A welding torch has a neck that hirers replace by hand. One nut pulls it home. Its plastic grip is designed already; this is about the piece inside it.

Distances are from the front end of the torch body, forward positive. The body has an M32 × 1.5 outside thread from −11 to 0. The neck has a collar, 30 mm across, from +1 to +4, and is 26 mm across beyond it. The grip has a bore of 37.94 mm that ends on a shoulder at +7, and is to be pressed on and must not slip. An insulating bush ends at −10.

The nut's pull closes a joint that passes 350 A, so we want at least 1,200 N from a hand torque of 10 N m. Everything here is live and warm, with spatter about. We build 400 torches yearly.

Plastic threads would creep when warm and let the current joint loosen, so the thread belongs in metal. Free-cutting brass C360 turns quickly and does not rust.

The ring is 38.5 mm across its knurl and 16 long, from −9 to +7, which keeps it 1 mm clear of the bush. The M32 thread is 10 mm long, of which 8 engage fully: five turns. In front of it a 30.4 mm recess clears the collar, and a 3 mm lip with a 26.4 mm hole bears on the collar's front.

At 10 N m the pull is about 10 / (0.2 × 0.032) = 1,560 N. On the 160 mm² of lip that touches the collar it makes 10 MPa. That pull takes a friction of about 0.19. Body and collar are brass too, and dry brass on brass can reach 0.35, which leaves only 10 / (0.00024 + 0.032 × 0.35) = 870 N, so thread and lip must be kept greased. The outside has a straight knurl of 1 mm pitch, so that the pressed-on grip turns with it, and the front edge is chamfered to start the press. A smooth 38 mm ring is only 0.06 mm larger than the grip's bore, and an acetal grip loses that when it warms by 20 °C. Rolled on such a ring, the knurl measures 38.5 mm over the crests, which bite 0.28 mm into the grip. Warming by 60 °C takes back only 0.1 mm of that.

CAD program (build123d, mm):

```python
"""Nut core. Its axis is z, which points forward; the front end of the torch body lies at z = 157."""

from build123d import *

BODY_END = 157
NECK_COLLAR = 161
NUT_THREAD = (32, 1.5)
NECK_SOCKET = 26
NUT_BORE = NECK_SOCKET / 2 + 0.2
KNURL = (38.5, 120)  # size over the crests, and their number, for a pitch of 1; rolled on a 38 mm ring
NUT_CORE = ([(KNURL[0] / 2, 148), (KNURL[0] / 2, NECK_COLLAR + 1.5), (18.5, NECK_COLLAR + 3)], [(NUT_THREAD[0] / 2, 148), (NUT_THREAD[0] / 2, BODY_END + 1), (15.2, BODY_END + 1), (15.2, NECK_COLLAR), (NUT_BORE, NECK_COLLAR), (NUT_BORE, NECK_COLLAR + 3)])


def outline(points):
    """A sketch through (x, y) corners; a third number rounds that corner."""
    with BuildSketch(mode=Mode.PRIVATE) as sketch:
        Polygon(*[p[:2] for p in points], align=None)
        for x, y, radius in (p for p in points if len(p) == 3):
            fillet(sketch.vertices().sort_by_distance((x, y, 0))[0], radius)
    return sketch.sketch


def turned(profile, plane=Plane.XY, mode=Mode.ADD):
    """Revolves (radius, height) corners about the plane's normal."""
    revolve(plane.location * Plane.XZ.location * outline(profile), Axis(plane.origin, plane.z_dir), mode=mode)


def lathe_blank(piece):
    outside, inside = piece
    turned(outside + (inside[::-1] or [(0, outside[-1][1]), (0, outside[0][1])]))


def knurl(d, ridges):
    """The outline of a straight knurl, 0.5 deep. Its ridges reach 0.05 beyond d, so that the blank leaves them blunt."""
    corners = [Vector(d / 2 + (-0.5 if k % 2 else 0.05), 0).rotate(Axis.Z, 180 * k / ridges) for k in range(2 * ridges)]
    return outline([(c.X, c.Y) for c in corners])


with BuildPart() as core:
    lathe_blank(NUT_CORE)
    extrude(knurl(*KNURL), BODY_END + 10, dir=Vector(0, 0, 1), mode=Mode.INTERSECT)

result = core.part
```
